Please design the lid that ties together the frame in a delivery robot's round base. Datum: base centre, y forward, x right.

From below it meets:
- four 30 mm columns at ±130, ±130, with 15.8 mm spigots, which it must place under 45 mm pillars;
- four wheel guide posts at ±123, ±41, with M6 threads, each pushing up with 85 N;
- eight wall lugs with M5 nuts on radius 208, every 45° from 22.5°.

Under it hang a speaker at 0, 40 with M3 screws 66 apart, four lead clips (M4 screws at 60, 98; 165, 58; −79, 0; −164, 58), socket brackets with M4 nuts at ±214, ±10, and a scanner bracket with M4 nuts at ±47, 194 and 210. The 60 mm square scanner, centred at 0, 218, looks out above.

Two brake levers, 20 × 3 mm, pass through at x = ±146.8. From y = 0 they swing 43 mm, the right one rearward, the left one forward. A 25 mm cable bush sits at −162, −102, and an M10 antenna at 0, 150.

The side ports limit it to radius 259. 300 a year, light please.

Everything here is a position in one plane, so a flat laser-cut plate holds the whole pattern; only the threaded holes are drilled and tapped afterwards.

In 4 mm 5052 a disc of 464 mm weighs 1.8 kg before its openings; steel of that thickness would weigh 5.3 kg. The thickness also gives the M4 clip screws about 5 turns, so clips and speaker need no nuts. The radius of 232 mm leaves almost 21 mm of plate outside the lug screws' holes and stays clear of the side ports.

The column holes are 16.6 mm for 15.8 mm spigots: close enough to place the columns, loose enough to drop over four at once. Lug screws get 6.6 mm holes and bracket screws 5.5 mm, because welded and bent neighbours scatter.

The scanner stands in a 64 mm notch, open at the rim. Each lever has a slot of 9 × 73 mm, which covers its swing with room to spare. Four narrow slots let the speaker's sound out.

The part in CadQuery (millimetres):

```python
"""Upper plate."""

import cadquery as cq

PLATE = 3
CLEAR = {3: 3.4, 4: 4.5, 5: 5.5, 6: 6.6, 8: 9, 10: 10.5}  # clearance holes
WIDTH = 530
UPPER_T, UPPER_R = 4, 232
DRUM_R = WIDTH / 2
PORT_DEEP = 6
LUG_R = 208
WHEEL_X = 195
HUB_W = 52
BRAKE_W = 17
BRAKE_AIR = 0.5
RELEASE_T = 3
RELEASE_PLAY = 0.2
RELEASE_Z = -HUB_W / 2 - BRAKE_AIR - BRAKE_W - RELEASE_PLAY - RELEASE_T
LEVER_SLOT_W = 9
LEVER_SLOT_Y = (-60, 13)
LEVER_X = WHEEL_X + RELEASE_Z - PLATE / 2
GUIDE_PITCH = 82
CARRIER_X = 123
PILLAR_PITCH = 260
SPIGOT_D = 16
UPPER_PLAY = 0.6
HARNESS_AT = (-162, -102)
GROMMET_HOLE = 25
THIN_D = 4
P_CLIP_REACH = 8
PORT_LANE, PORT_CLIP_Y, POWER_CLIP, DECK_LANE = 175, 58, (60, 88), -90  # the leads of the side ports and the deck run under the upper plate
SPEAKER_AT = (0, 40)
SPEAKER_SCREWS = 66
ANTENNA_AT = (0, 150)
SCANNER_Y = 218
SCANNER_W = 60
SCANNER_HANGERS = (94, 16)
HANGER_Y = 202
BRACKET_SCREWS = (45, 20)
LINE_D = 6


def grid(dx, dy, x=0, y=0):
    return [(x + i * dx / 2, y + j * dy / 2) for j in ((-1, 1) if dy else (0,)) for i in ((-1, 1) if dx else (0,))]


PILLARS = grid(PILLAR_PITCH, PILLAR_PITCH)
GUIDES = grid(2 * CARRIER_X, GUIDE_PITCH)
PORT_BOLTS = grid(2 * (DRUM_R - PORT_DEEP - BRACKET_SCREWS[0]), BRACKET_SCREWS[1])
HANGER_BOLTS = grid(*SCANNER_HANGERS, 0, HANGER_Y)
THIN_REACH = THIN_D / 2 + P_CLIP_REACH
THICK_REACH = LINE_D / 2 + P_CLIP_REACH
POWER_CLIP_BOLTS = [(POWER_CLIP[0], POWER_CLIP[1] + THIN_REACH), (PORT_LANE - THIN_REACH, PORT_CLIP_Y)]
THICK_CLIP_BOLTS = [(-PORT_LANE + THICK_REACH, PORT_CLIP_Y), (DECK_LANE + THICK_REACH, 0)]
SPEAKER_BOLTS = grid(SPEAKER_SCREWS, 0, *SPEAKER_AT)
SOUND_SLOTS = [(SPEAKER_AT[0] + 9 * (i - 1.5), SPEAKER_AT[1]) for i in range(4)]

scanner_notch = (
    cq.Workplane("XY")
    .center(0, SCANNER_Y)
    .rect(SCANNER_W + 4, SCANNER_W + 4)
    .extrude(UPPER_T)
    .edges("|Z")
    .fillet(5)
)

lever_slot = (
    cq.Workplane("XY")
    .center(LEVER_X, sum(LEVER_SLOT_Y) / 2)
    .rect(LEVER_SLOT_W, LEVER_SLOT_Y[1] - LEVER_SLOT_Y[0])
    .extrude(UPPER_T)
    .edges("|Z")
    .fillet(2)
)

plate = (
    cq.Workplane("XY")
    .circle(UPPER_R)
    .extrude(UPPER_T)
    .cut(scanner_notch)
    .cut(lever_slot)
    .cut(lever_slot.rotate((0, 0, 0), (0, 0, 1), 180))
)

result = (
    plate.faces(">Z")
    .workplane(origin=(0, 0, 0))
    .pushPoints(SOUND_SLOTS)  # sound slots
    .slot2D(32, 4.5, 90)
    .cutThruAll()
    .pushPoints(PILLARS)
    .hole(SPIGOT_D + UPPER_PLAY)
    .pushPoints([HARNESS_AT])
    .hole(GROMMET_HOLE)
    .pushPoints([ANTENNA_AT])
    .hole(CLEAR[10])
    .polarArray(LUG_R, 22.5, 360, 8)
    .hole(CLEAR[6])
    .pushPoints(GUIDES)
    .hole(CLEAR[6])
    .pushPoints(PORT_BOLTS + HANGER_BOLTS)
    .hole(CLEAR[5])
    .pushPoints(POWER_CLIP_BOLTS + THICK_CLIP_BOLTS)
    .hole(4)
    .pushPoints(SPEAKER_BOLTS)
    .hole(3)
)
```
